Design the output shaft of a toy gearbox. It turns at 24 rpm and drives a moulded piece at each end, outside the housing.

From the shaft's middle:
- It runs in two plastic bores, 2.42 mm at their narrowest, 13.8 mm out on each side.
- A gear with a 2.43 mm bore spins freely on it, near the middle.
- One gear is pressed on between 4.9 and 9.5 mm to the left and must not slip. Its socket will follow your section.
- The end pieces reach from 14.6 to 21 mm on each side. They too are pressed on, by a child's hand, and the shaft must not show through their faces.

At stall it carries 0.039 N m, perhaps all to one end. Spilt water may reach it, and fingers will touch its ends. Quantity: 100,000 a year.

The shaft must turn freely in round bores, yet pass torque between three pressed pieces. A hexagon does both with no key or knurl: 2 mm across flats is 2.31 mm over the corners, which leaves 0.11 mm of play in the 2.42 mm bores.

Taken as a 2 mm round, the stalled torque gives 16 x 39 / (π x 2³) = 25 MPa, far below what the steel bears. It is 304 stainless because of the water, and drawn hexagon bar, sawn to length, has its section already.

At 39 mm long it enters each end piece by 4.9 mm and leaves 1.5 mm of plastic over its tip. Both ends are ground to a 45 degree point with a 1.7 mm face. That is smaller than the flats, so the shaft finds its sockets by hand before the corners engage. Tumbling takes off the burrs.

The model, in CadQuery:

```python
"""Hexagon shaft."""

import math

import cadquery as cq

LEAD_IN = 0.35
HEX_AF = 2
HEX_L = 39
HEX_POINT = [(HEX_AF / 2 + 0.2, HEX_L / 2 - LEAD_IN), (HEX_AF / 2 + 0.2 - LEAD_IN, HEX_L / 2)]


def turn(profile):
    """Revolves (r, z) points about the Z axis."""
    return cq.Workplane("XZ").polyline(profile).close().revolve(360, (0, 0), (0, 1))


shaft = (
    cq.Workplane("XY")
    .polygon(6, HEX_AF / math.cos(math.pi / 6))
    .extrude(HEX_L / 2, both=True)
    .intersect(turn([(0, -HEX_L / 2), *[(r, -z) for r, z in reversed(HEX_POINT)], *HEX_POINT, (0, HEX_L / 2)]))
)

result = shaft
```
